- Joins a carousel wheel to its drive spindle and houses the spring that holds the carousel down on its bearing.
- Datum: the wheel's top face, z = 0, on the axis.
- Wheel: three M3 screws come up through it at radius 8.5, every 120°, reaching z = 3.5.
- Spindle: 5.96 mm, fixed by a 2.5 × 20 mm cross pin at z = 2.3.
- A cover plate, 2.66 mm thick with a 23.4 mm hole, drops over this part and should keep the pin from working out.
- Spring: 10 mm outside, 8.6 mm long as fitted, 16 N. Above it come a washer and a bush flange, each 10.6 × 1 mm, ending at the fixed bridge, z = 16.1.
- Worst torque, with the wheel jammed: 0.7 N·m.
- High vacuum: no trapped air.
- 200 a year.

The spring stack needs 10.6 mm of height below the bridge, so the hub swallows it. A well 11 mm across and 10 mm deep holds the spring, the washer and part of the bush flange, and the hub's rim stops 0.6 mm short of the bridge at 15.5 mm.

That leaves a solid 5.5 mm floor for the fixings. The M3 threads are 5 mm deep there, and their 2.5 mm drillings run on through the top so that no air is trapped. The pin's bore is 0.02 mm under size and crosses between the screws with about 1.5 mm of metal to the nearest. Jammed, the pin carries 700/6 = 117 N at each side of the spindle, or 24 MPa in shear.

At 23 mm outside diameter the screws keep 1.5 mm of wall, and the 20 mm pin ends sunk, behind the cover plate. It is a bar-turned part in 304, cross-drilled and reamed afterwards with its spindle in place, since so tight a pin would not pass through bores made separately. The two then stay a pair.

The model, in build123d:

```python
"""Hub."""

from build123d import *

EDGE = 0.3
TIGHT = 0.02
WHEEL_Z = 10
WHEEL_T = 8.5
WHEEL_TOP = WHEEL_Z + WHEEL_T
HUB_D, HUB_H = 23, 15.5
HUB_SCREW_R = 8.5
HUB_TAP = 5
WELL_D = 11
WELL_DEPTH = 10
SPINDLE_D = 6
PIN_D = 2.5
PIN_Z = 20.8
HUB_SCREWS = PolarLocations(HUB_SCREW_R, 3).locations


def rod(d, z0, z1, mode=Mode.ADD):
    with Locations((0, 0, (z0 + z1) / 2)):
        Cylinder(d / 2, z1 - z0, mode=mode)


def bore(d, z0, z1, places=((0, 0),)):
    with Locations(*places):
        rod(d, z0, z1, Mode.SUBTRACT)


def bevel(part, size, *rims):
    """Chamfers the round edges given as (diameter, z)."""
    circles = part.edges().filter_by(GeomType.CIRCLE)
    chamfer([e for e in circles for d, z in rims if abs(e.radius - d / 2) + abs(e.arc_center.Z - z) < 1e-4], size)


with BuildPart() as hub:
    rod(HUB_D, 0, HUB_H)
    bevel(hub, EDGE, (HUB_D, HUB_H))
    bore(SPINDLE_D, 0, HUB_H)
    bore(WELL_D, HUB_H - WELL_DEPTH, HUB_H)  # for the thrust spring
    bore(3, 0, HUB_TAP, HUB_SCREWS)
    bore(2.5, 0, HUB_H, HUB_SCREWS)  # drilled through to vent
    bore(PIN_D - TIGHT, -HUB_D, HUB_D, [Pos(0, 0, PIN_Z - WHEEL_TOP) * Rot(X=90)])

result = hub.part
```
